- Keeps the outer rings of two wheel bearings apart in a robot's drive hub.
- Bearings: 6002, 15 x 32 x 9 mm, in a common 32 mm H7 bore. Measured from the first bearing's face, the second begins 5 mm further on.
- The outer rings' side faces run from 27 to 32 mm diameter; inside that lie the seals.
- A separate ring, 19 mm across and 5 mm long, turns with the axle between the inner rings.
- Axial load from a sideways shove on the tyre: 150 N. The spacer itself stands still.
- Enclosed, with traces of grease.
- Two per robot, 240 a year.

This ring has to touch the outer races and nothing else. A 27 mm bore leaves the full width of their side faces in contact and stays off the seals. It also clears the turning 19 mm ring by 4 mm all round. The outside is 31.9 mm, so it slides into the 32 mm bore without jamming.

Its length is 5 mm, the same as the ring between the inner races, so that neither pair of races is pushed sideways against the other. The load hardly matters: 150 N over 227 mm² is 0.7 MPa.

What counts is two flat, parallel ends, which a lathe gives cheaply from bar. Free-cutting steel breaks its chips well and keeps its length between steel bearings. It needs no coating inside the closed hub.

The part in CadQuery (millimetres):

```python
"""Outer spacer."""

import cadquery as cq

BEARING_OD = 32
BEARING_GAP = 5


def ring(outside, bore, length):
    return cq.Workplane("XY").circle(outside / 2).circle(bore / 2).extrude(length)


result = ring(BEARING_OD - 0.1, 27, BEARING_GAP)
```
